- Joins a fan motor's steel rotor cup to its shaft, true and for good.
- Datum: the cup's outer end face; depths run inward along the axis.
- Cup base: 3.04 mm sheet, sunk 2 mm within 20 mm radius, with a 20 mm hole and six 4 mm holes at 15 mm radius.
- Shaft: 11.99 mm, knurled where the hub grips it, its end at 2 mm depth.
- Preload spring: 17.8 mm outside, 14.6 inside, pushing 70 N. It is 9 mm long when fitted and stands on the front bearing's inner ring.
- That ring's face lies at 20 mm depth, from 6 to 8.55 mm radius.
- In a knock the rotor may move at most 0.5 mm toward the bearing, because the cup's rim has only 1 mm to spare.
- Turns at 2,000 rpm with about 24 N of rotor and wheel.

Cup and shaft must end up concentric without a precise fit between them. Zinc cast in place does that: the die holds both parts true and the metal fills what lies between.

The zinc flows through the 20 mm hole and spreads into a 38 mm disc on each side of the sheet, so the hub can't pull out. Six pegs through the 4 mm holes stop it turning. The outer disc lies in the 2 mm recess and ends flush, covering the shaft's end.

Inside, the body ends at 11 mm depth as the spring's seat. A thin sleeve, 14.4 mm across, runs on through the spring and keeps it centred. The sleeve stops 0.3 mm short of the bearing's inner ring. In a knock it lands on that ring, clear of the shield, with 0.7 mm still left at the cup's rim.

CAD program (FreeCAD, mm):

```python
"""Hub. Cast round the shaft's knurl and through the holes of the cup.
z = 0 is the cup's outer end face, and depths run toward -Z; the constants named _Z count from the fan's mounting face."""

import math

import FreeCAD as App
import Part
from FreeCAD import Vector

CUP_END_Z = 107
CUP_T = 3.04
RECESS_H = 2
HUB_R, HUB_DISC_R, HUB_Z, KEY_R, KEY_D, KEYS = 10, 19, 96, 15, 4, 6
STOP_R, STOP_GAP = 7.2, 0.3  # under a knock the hub meets the front bearing before the cup can reach the housing
SHAFT_D = 11.99  # 12 g5: the inner rings slide under the preload
SHAFT_Z, SHAFT_L, SHAFT_LEAD = 28.5, 76.5, 0.8  # at assembly its tip is in the front bearing before the rotor's magnets reach the stator's iron
BEARING_W = 8
FRONT_BEARING_Z = 79
SPRING_L = HUB_Z - FRONT_BEARING_Z - BEARING_W


def outline(*corners):
    """A face through corners (r, z), or (r, z, radius) where they are rounded; the first is sharp."""
    points = [Vector(c[0], 0, c[1]) for c in corners]
    points.append(points[0])
    edges = []
    pen = points[0]
    for i in range(1, len(corners)):
        corner = points[i]
        if len(corners[i]) == 3:
            radius = corners[i][2]
            back = (points[i - 1] - corner).normalize()
            ahead = (points[i + 1] - corner).normalize()
            half = back.getAngle(ahead) / 2
            first = corner + back * (radius / math.tan(half))
            middle = corner + (back + ahead).normalize() * (radius / math.sin(half) - radius)
            last = corner + ahead * (radius / math.tan(half))
            edges.append(Part.LineSegment(pen, first).toShape())
            edges.append(Part.Arc(first, middle, last).toShape())
            pen = last
        else:
            edges.append(Part.LineSegment(pen, corner).toShape())
            pen = corner
    edges.append(Part.LineSegment(pen, points[0]).toShape())
    return Part.Face(Part.Wire(edges))


def turned(*corners):
    """The outline through corners (r, z), revolved about Z."""
    return outline(*corners).revolve(Vector(0, 0, 0), Vector(0, 0, 1), 360)


def make_shaft():
    shaft = Part.makeCylinder(SHAFT_D / 2, SHAFT_L)
    return shaft.makeChamfer(SHAFT_LEAD, [e for e in shaft.Edges if isinstance(e.Curve, Part.Circle)])


h, under, foot = RECESS_H, -RECESS_H - CUP_T, HUB_Z - CUP_END_Z
stop = foot - SPRING_L + STOP_GAP
hub = turned((0, 0), (HUB_DISC_R - 0.3, 0), (HUB_DISC_R, -h), (HUB_R, -h), (HUB_R, under), (HUB_DISC_R, under),
             (HUB_DISC_R - 0.3, under - h), (HUB_R, under - h, 1.5), (HUB_R - 0.3, foot),
             (STOP_R, foot, 0.3), (STOP_R - 0.15, stop), (0, stop))

keys = []
for i in range(KEYS):
    angle = 2 * math.pi * i / KEYS
    keys.append(Part.makeCylinder(KEY_D / 2, CUP_T, Vector(KEY_R * math.cos(angle), KEY_R * math.sin(angle), under)))
hub = hub.multiFuse(keys).removeSplitter()

hub = hub.cut(make_shaft().translated(Vector(0, 0, SHAFT_Z - CUP_END_Z)))

result = hub
Part.show(result)
```
